- Function: hang the front pivot of a sweeper's sprung rear axle below a chassis rail. One part stands on each side of the rail, at two rails.
- Datum: the pivot's axis, which runs across the machine.
- The rail is a box tube 40 mm wide and 60 mm high. Its underside is 125 mm above the datum and its top 185 mm.
- An M10 bolt clamps a 40 mm long inner sleeve between the two parts. The axle's arm, 30 mm wide, swings between them.
- Loads at each pivot, shared by two parts: 3.0 kN vertical, 2.4 kN fore and aft, 0.9 kN sideways.
- Spray, grit and salt from the wheels.
- 600 a year.

The sideways load is the hard one, because it bends a flat plate across its thickness. Taken as a cantilever, each plate carries 450 N × 125 mm = 56 N·m at the rail's lower edge. With 6 mm thickness and 90 mm width that is 104 MPa. The fore-and-aft load adds 1,200 × 125 / 8,100 = 19 MPa and the vertical one about 3. S235 is enough.

The plate is therefore 90 mm wide where it meets the rail and tapers to 48 mm at the foot, where the moment is small. It laps the rail's side by 46 mm and stops 14 mm below its top, which leaves room for a weld along the upper edge.

The rail's own width sets the 40 mm gap, so the plates stay flat. Each is laser cut with a 10.5 mm hole and coated after welding.

CAD program (FreeCAD, mm):

```python
"""Axle hanger."""

import FreeCAD as App
import Part
from FreeCAD import Vector

WHEELBASE = 1510


def plate(t, outline, corner=0, holes=()):
    """A flat piece on z = 0: an outline with rounded corners and holes (x, y, d)."""
    points = [Vector(x, y, 0) for x, y in outline]
    part = Part.Face(Part.makePolygon(points + points[:1])).extrude(Vector(0, 0, t))
    if corner:
        part = part.makeFillet(corner, [e for e in part.Edges if e.BoundBox.ZLength > t / 2])
    for x, y, d in holes:
        part = part.cut(Part.makeCylinder(d / 2, t + 2, Vector(x, y, -1)))
    return part


def both_sides(half):
    """An outline that is symmetric about its y axis, from the corners of one half."""
    return [*half, *[(-x, y) for x, y in half[::-1]]]


RAIL = (40, 60, 3)
RAIL_Z = 440
RAIL_FOOT, RAIL_TOP = RAIL_Z - RAIL[1] / 2, RAIL_Z + RAIL[1] / 2
PLATE_T = 6
PIVOT_HOLE = 10.5
SWING = (WHEELBASE - 230, 285)
pivot_z = SWING[1]

half = [(24, -24), (45, RAIL_FOOT - pivot_z - 10), (45, RAIL_TOP - pivot_z - 14)]

result = plate(PLATE_T, both_sides(half), 8, [(0, 0, PIVOT_HOLE)])
Part.show(result)
```
